- Mounts a reducer on the front of a carriage plate, so that its pinion meshes from below with a rack behind the plate.
- Datum: the pinion's axis and the carriage plate's front face; left and right are as seen from behind the plate.
- Reducer: 80 mm square, pilot 70 mm, four M6 on an 85 mm circle. The pinion's middle is 46 mm from its flange.
- The rack's middle lies 34 mm behind the face. The carriage plate has a 76 mm opening round the axis. Four guide-block screws lie flush in its face, in 14 mm counterbores 2 mm to the left and 38 mm to the right, 60 mm below and 70 mm above the axis. It can be tapped clear of these.
- Setting: the mesh must adjust by at least 1 mm up and down. An M6 screw, 68 mm to the right of the axis, pushes upward from 25 mm below it.
- Room: a cover 50 mm to the left; a guide carrier from 68 mm below; a switch flag from 49 mm to the right, above 46 mm height.
- Tooth load: 2.8 kN sideways and 1.0 kN down.
- 40 a year.

The pinion's middle must be 34 mm behind the face and is 46 mm from the reducer's flange, so the plate is 12 mm thick. It is milled from S235, with the 70 mm pilot seat as its datum.

The body is 90 mm wide and 130 mm high. That keeps 5 mm to the cover, 3 mm to the carrier and 4 mm to the flag. Below the body there is no room for the adjusting screw. An ear 50 mm high therefore reaches 78 mm to the right, under the flag, and the screw bears on its lower edge.

Four M8 screws at ±20 and ±54 mm pass through upright slots, which give 1.5 mm of travel each way. The tooth load adds up to 3.0 kN; four tight M8 screws hold about three times that by friction.

The reducer's M6 screws go in from the back, with their heads sunk 7 mm, because the plate lies flat on the carriage. Corners have 7 mm radii for the cutter.

The part in build123d (millimetres):

```python
"""Y drive plate."""

import math
from dataclasses import dataclass
from build123d import *

X = Vector(1, 0, 0)
BOTH = (-1, 1)
ON_BASE = (Align.CENTER, Align.CENTER, Align.MIN)
G_EIGHTH, G_QUARTER = 9.728, 13.157  # pipe threads, ISO 228
GLAND = 20  # M20 x 1.5, EN 60423
PITCH = {3: 0.5, 4: 0.7, 5: 0.8, 6: 1, 8: 1.25, 10: 1.5, 12: 1.75, 16: 2, GLAND: 1.5, G_EIGHTH: 0.907, G_QUARTER: 1.337}  # ISO 261
TAP_DRILL = {3: 2.5, 4: 3.3, 5: 4.2, 6: 5, 8: 6.8, 10: 8.5, 12: 10.2, 16: 14, GLAND: 18.5, G_EIGHTH: 8.8}
CLEARANCE = {3: 3.4, 4: 4.5, 5: 5.5, 6: 6.6, 8: 9, 10: 11, 12: 13.5, 16: 18}  # ISO 273, medium, but M16 is 0.5 wider
COUNTERBORE = {3: 6, 4: 8, 5: 10, 6: 11, 8: 14, 10: 18, 12: 20}  # for ISO 4762 heads


@dataclass
class Holes:
    """Like holes that enter at the points `at` and run `along` for `depth`."""
    d: float
    at: list
    along: Vector
    depth: float
    kind: str = "drilled"  # or tapped, reamed
    blind: bool = False
    sink: float = 0  # diameter of the counterbore
    sunk: float = 0  # and its depth

    @property
    def drilled_depth(self):
        return self.depth + (3 * PITCH[self.d] if self.blind and self.kind == "tapped" else 0)

    def seats(self, *places):
        """Where the screw heads bear, on each placed copy of the piece."""
        return [place * Plane(Vector(p) + self.along * self.sunk, z_dir=-self.along).location for place in places for p in self.at]

    def threads(self):
        return [{"male": False, "d": self.d, "pitch": PITCH[self.d], "from": list(p), "to": list(Vector(p) + self.along * self.depth)} for p in self.at]


def counterbored(m, at, along, depth, sunk=None):
    return Holes(CLEARANCE[m], at, along, depth, sink=COUNTERBORE[m], sunk=sunk or m + 1)


def drill(*patterns):
    """Cuts hole patterns into the part that is being built."""
    for holes in patterns:
        with Locations(*[Plane(p, z_dir=holes.along) for p in holes.at]):
            Cylinder(holes.d / 2, holes.depth, align=ON_BASE, mode=Mode.SUBTRACT)
            if holes.sink:
                Cylinder(holes.sink / 2, holes.sunk, align=ON_BASE, mode=Mode.SUBTRACT)
            if holes.drilled_depth > holes.depth:
                Cylinder(TAP_DRILL[holes.d] / 2, holes.drilled_depth, align=ON_BASE, mode=Mode.SUBTRACT)


def square(side):
    return [(u * side / 2, v * side / 2) for u in BOTH for v in BOTH]


def on_diagonals(circle):
    return square(circle / math.sqrt(2))


LEAD_IN = 0.5


@dataclass
class Servo:
    frame: float
    pilot: float
    circle: float
    bolt: int
    flange: float
    shaft: float
    reach: float
    body: float
    cap: float
    cap_length: float
    torque: float  # N m, rated
    rpm: int
    brake: float  # N m, spring-applied
    drum: float  # the rotor's diameter


@dataclass
class Reducer:
    frame: float
    pilot: float
    pilot_height: float
    circle: float
    bolt: int
    shaft: float
    shoulder: float
    reach: float
    length: float  # to the motor's flange, or to the input axis of the right-angle type
    adapter: float
    ratio: int
    efficiency: float
    servo: Servo
    neck: float = 0  # right-angle type: output axis to the motor's flange
    end_tapped: bool = False  # the shaft's end takes a screw, DIN 332 D


Y_SERVO = Servo(80, 70, 90, 6, 8, 19, 35, 100, 66, 42, 2.39, 4000, 4.5, 44)
Y_REDUCER = Reducer(80, 70, 18, 85, 6, 22, 20, 56, 100, 30, 10, 0.95, Y_SERVO, end_tapped=True)
Y_DRIVE_T, Y_DRIVE_PLATE, Y_DRIVE_EAR = 12, (90, 130), (78, 50)  # the backlash screw bears on the ear
Y_DRIVE_SCREWS = [(u * 20, v * 54) for u in BOTH for v in BOTH]
DRIVE_PLATE_R, DRIVE_SLOT = 6, 3  # the slots set the backlash


def rims(part, diameter):
    return part.edges().filter_by(GeomType.CIRCLE).filter_by(lambda edge: edge.is_closed and abs(2 * edge.radius - diameter) < 0.01)


Y_DRIVE_HOLES = counterbored(Y_REDUCER.bolt, [(0, u, v) for u, v in on_diagonals(Y_REDUCER.circle)], -X, Y_DRIVE_T)

with BuildPart() as plate:
    with BuildSketch(Plane.YZ) as outline:
        Rectangle(*Y_DRIVE_PLATE)
        Rectangle(*Y_DRIVE_EAR, align=(Align.MIN, Align.CENTER))
        fillet(outline.vertices(), DRIVE_PLATE_R + 1)
        Circle(Y_REDUCER.pilot / 2, mode=Mode.SUBTRACT)
        with Locations(*Y_DRIVE_SCREWS):
            SlotCenterToCenter(DRIVE_SLOT, CLEARANCE[8], rotation=90, mode=Mode.SUBTRACT)
    extrude(amount=-Y_DRIVE_T)
    chamfer(rims(plate, Y_REDUCER.pilot).sort_by(Axis.X)[0], LEAD_IN)
    drill(Y_DRIVE_HOLES)

result = plate.part
```
